Two shafts of a gauge movement turn between two plates. This is the rear one.

The origin is the pointer shaft's axis, with x towards the second shaft.

- Shafts at (0, 0) and (24.3, 0), with nickel silver pivots 1.16 mm in diameter and 1.4 mm long. Each shaft may float 0.2 mm from either plate. The gears depend on the 24.3 mm.
- Pillars at (-11.2, 0) and (21, 8.5), with 2.5 mm tenons to be fixed permanently.
- The plate lies inside a tube coil with a 68 mm bore, centred at (-4.8, -1.5).

Pivot loads stay near 0.1 N, and the pivots are oiled once, at assembly. The pointer turns up to 265° at each pump-down, and friction shows directly as reading error. Quantity: 30,000 a year.

At 0.1 N on a pivot 1.16 mm wide and 1 mm long, the bearing pressure is below 0.1 MPa. No bushes are needed, and the pivots run directly in 1 mm brass, a good partner for nickel silver. Holes of 1.2 mm give 0.04 mm of play. Both are reamed in one jig, because their spacing sets the mesh of the gears.

The pillar at -11.2 mm and the two shafts lie on one line, so the plate needs only a slim triangle through the pillars and the second shaft. Its outline runs 3.8 mm outside those centres. That leaves 3.2 mm around the bearings and 2.5 mm around the 2.6 mm tenon holes, enough to rivet against.

The plate measures about 43 × 16 mm. Its far end reaches 32.9 mm from the coil's centre, inside the 34 mm available. The flat outline and plain holes suit stamping.

The model, in CadQuery:

```python
"""Rear plate."""

from math import hypot, sqrt
import cadquery as cq

MODULE = 0.3
PINION_TEETH = 12
SECTOR_TEETH = 150
PLATE_T = 1
PLATE_R = 3.8
BEARING_D = 1.2
TENON_D = 2.5
RIVET_PLAY = 0.1
COLLET_D = 4.6
HAIR_T = 0.05
HAIR_W = 0.8
HAIR_PITCH = 0.8
HAIR_TURNS = 7
HAIR_LEG = 10.5
WEDGE_D, WEDGE_L, WEDGE_TIGHT = 1.2, 6, 0.02

HAIR_RADII = [(COLLET_D + HAIR_T + k * HAIR_PITCH) / 2 for k in range(2 * HAIR_TURNS + 1)]  # half coils
WEDGE_FLAT = sqrt(WEDGE_D**2 - HAIR_W**2) / 2 - HAIR_T + WEDGE_TIGHT
ANCHOR = (WEDGE_L / 2 - HAIR_LEG, HAIR_RADII[-1] + HAIR_T / 2 + WEDGE_FLAT - WEDGE_TIGHT)  # centre of the pillar that holds the hairspring's outer end, x along the spring's straight leg
ARBOR_AT = (MODULE * (PINION_TEETH + SECTOR_TEETH) / 2, 0)
SPRING_PILLAR_AT = (-hypot(*ANCHOR), 0)
PILLAR_AT = (21, 8.5)


def make_plate():
    """The rear plate."""
    return (
        cq.Workplane("XY")
        .polyline([SPRING_PILLAR_AT, ARBOR_AT, PILLAR_AT])
        .close()
        .offset2D(PLATE_R)
        .extrude(PLATE_T)
        .faces(">Z")
        .workplane(origin=(0, 0, 0))
        .pushPoints([(0, 0), ARBOR_AT])
        .hole(BEARING_D)
        .pushPoints([SPRING_PILLAR_AT, PILLAR_AT])
        .hole(TENON_D + RIVET_PLAY)
    )


result = make_plate()
```
